- Job: one of six spacers that hold a robot's floor plate below its main plate, and carry the thin skirt round the chassis.
- Datum: the post's axis and the floor plate's top face.
- Floor plate: 6 mm steel, with a 6.6 mm hole on the axis.
- Main plate: 6 mm steel, underside 66 mm above the datum, with a 6.6 mm hole on the axis, countersunk from above.
- Skirt: 3 mm plastic, lying flat against the post 10 mm from the axis, with a 5.5 mm hole 33 mm up.
- Load: 900 N of compression if the 90 kg robot grounds on one post; 70 N sideways at the lower end when the wheels pull at their peak.
- Indoors, dry.
- 720 a year.

The skirt wants a flat face 10 mm from the axis, so the post is 20 mm square aluminium bar and not round. It is sawn to 66 mm, then drilled and tapped; nothing needs milling.

Loads are small. Grounding gives 900 N / 372 mm² = 2.4 MPa at the threaded end. The sideways pull gives 70 x 66 / 1,333 = 3.5 MPa. The size therefore follows from the threads and the flat.

Each end has an M6 thread 15 mm deep, drilled to 18. A 16 mm screw through a 6 mm plate uses 10 of it. Between the two drillings 30 mm stay solid, and the M4 cross hole for the skirt lies in their middle, 33 mm up. It goes right through, and both ends are the same, so the post fits either way up.

The model, in OpenSCAD:

```openscad
// Lower post.

$fn = 96;

PLATE = 6;
FLOOR_Z = 28;
MAIN_Z = 100;
FLOOR_TOP = FLOOR_Z + PLATE;
POST = 20;
POST_THREAD = 15;
THREAD = 6;
PITCH = 1;
SKIRT_HOLE = 4;
length = MAIN_Z - FLOOR_TOP;
eps = 0.01;

// Goes down from z = 0.
module bore(d, depth) {
    translate([0, 0, -depth])
        cylinder(d = d, h = depth + eps);
}

// Tapped to the depth, and drilled three pitches further.
module blind_thread(d, pitch, depth) {
    bore(d, depth);
    bore(d - pitch, depth + 3 * pitch);
}

module tapped_ends(length, d, pitch, depth) {
    translate([0, 0, length])
        blind_thread(d, pitch, depth);
    rotate([180, 0, 0])
        blind_thread(d, pitch, depth);
}

module lower_post() {
    difference() {
        translate([-POST / 2, -POST / 2, 0])
            cube([POST, POST, length]);
        tapped_ends(length, THREAD, PITCH, POST_THREAD);
        // for the skirt
        translate([0, -POST / 2, length / 2])
            rotate([90, 0, 0])
                bore(SKIRT_HOLE, POST + eps);
    }
}

lower_post();
```
